This stem turns a valve's disc with 15 N m, or 37 if it jams, and carries half the disc's thrust, 1.24 kN. Heights are from the pipe's axis: the disc's 10 × 9 mm socket, long side in the disc's plane, opens at 19 mm and is 13 deep; a rubber liner with a 13.2 mm hole follows to 25; bushes of 14.0 mm bore lie at 27 to 43 and 117 to 133, each to hold an O-ring of 11.2 × 1.8 mm; a fixed 4 mm pin crosses at 110, 7 mm off the axis, and must keep the stem from being blown out by 24 bar; and a lever or actuator with an 11 mm square socket sits from 133.5 up to 169. The disc's direction must show with the lever off, the place is wet, and 10,000 are made a year.

Tempered 420 stainless bar gives a hard, rust-resistant journal without later heat treatment. It is turned and milled, then ground to 13.93 mm for 0.07 mm of play.

The tang is 9.9 × 8.9 mm, 0.1 mm under the socket. It is turned to 12.6 mm over the corners, so it passes the liner without scraping, and a 1.5 mm cone then opens the rubber. The top is a 10.93 mm square from 133.5 to 165 mm, and its shoulder carries the lever.

O-ring grooves, 2.5 mm wide, lie at 36 and 128 mm, inside the bushes. The pin's groove is 4.4 mm wide with a 9.2 mm root: the pin reaches nearly 2 mm into it, yet the stem turns 0.4 mm clear. With 37 N m its root sees 16 × 37,000 / (π × 9.2³) = 242 MPa, which tempered steel can bear.

A groove 2 mm wide across the top lies along the disc.

The part in FreeCAD (millimetres):

```python
"""Upper stem."""

import FreeCAD as App
import Part
from FreeCAD import Vector

TOP = 136
PIN_D, PIN_X, PIN_Z = 4, 7, 110  # ISO 8752 spring pin; its slit faces away from the stem
HUB_END = 19
SOCKET_L, SOCKET_W = 10, 9  # oblong, so that a stem enters only in line with the disc
UPPER_SOCKET = 13
STEM_D, PLAY = 14, 0.07
SQUARE, SQUARE_FROM, SQUARE_TO = 11, -2.5, 29  # ISO 5211 square for F07, and its heights from the top flange's face
MARK_W, MARK_DEPTH = 2, 1  # a groove in the stem's end that lies along the disc
TANG_D, TANG_PLAY, TANG_CHAMFER, CONE_L = 12.6, 0.1, 2, 1.5  # the tang passes the liner freely, and a cone opens the rubber
END_PLAY, STEM_CHAMFER = 0.3, 1.5
ORING_D = 11.2
GROOVE_W = 2.5
SEAL_Z, WEATHER_Z = 36, 128  # an O-ring in each bush: the lower one backs up the liner, the top one keeps rain out of the neck
PIN_GROOVE_D, PIN_GROOVE_W = 2 * PIN_X - PIN_D - 0.8, PIN_D + 0.4
TANG_Z = HUB_END + END_PLAY
UPPER_STEM_Z = (HUB_END - UPPER_SOCKET + END_PLAY, TOP + SQUARE_TO)


def cut_flats(shape, length, width, z, height):
    """Cut four flats that leave length x width, from z up over height."""
    blank = Part.makeCylinder(STEM_D, height, Vector(0, 0, z))
    core = Part.makeBox(length, width, height, Vector(-length / 2, -width / 2, z))
    return shape.cut(blank.cut(core))


def make_stem(tip, end, *grooves):
    """A ground stem with a tang for the disc, and grooves (z, root diameter, width)."""
    r, tang = (STEM_D - PLAY) / 2, TANG_D / 2
    points = [(0, tip), (tang - TANG_CHAMFER, tip), (tang, tip + TANG_CHAMFER), (tang, TANG_Z), (r, TANG_Z + CONE_L),
              (r, end - STEM_CHAMFER), (r - STEM_CHAMFER, end), (0, end), (0, tip)]
    profile = Part.Face(Part.makePolygon([Vector(x, 0, z) for x, z in points]))
    stem = profile.revolve(Vector(0, 0, 0), Vector(0, 0, 1), 360)
    for z, root, width in grooves:
        base = Vector(0, 0, z - width / 2)
        ring = Part.makeCylinder(STEM_D, width, base).cut(Part.makeCylinder(root / 2, width, base))
        stem = stem.cut(ring)
    return cut_flats(stem, SOCKET_L - TANG_PLAY, SOCKET_W - TANG_PLAY, 0, TANG_Z)


stem = make_stem(*UPPER_STEM_Z, (SEAL_Z, ORING_D, GROOVE_W), (PIN_Z, PIN_GROOVE_D, PIN_GROOVE_W), (WEATHER_Z, ORING_D, GROOVE_W))
stem = cut_flats(stem, SQUARE - PLAY, SQUARE - PLAY, TOP + SQUARE_FROM, SQUARE_TO - SQUARE_FROM)
stem = stem.cut(
    Part.makeBox(STEM_D, MARK_W, 2 * MARK_DEPTH, Vector(-STEM_D / 2, -MARK_W / 2, UPPER_STEM_Z[1] - MARK_DEPTH))
)

result = stem
Part.show(result)
```
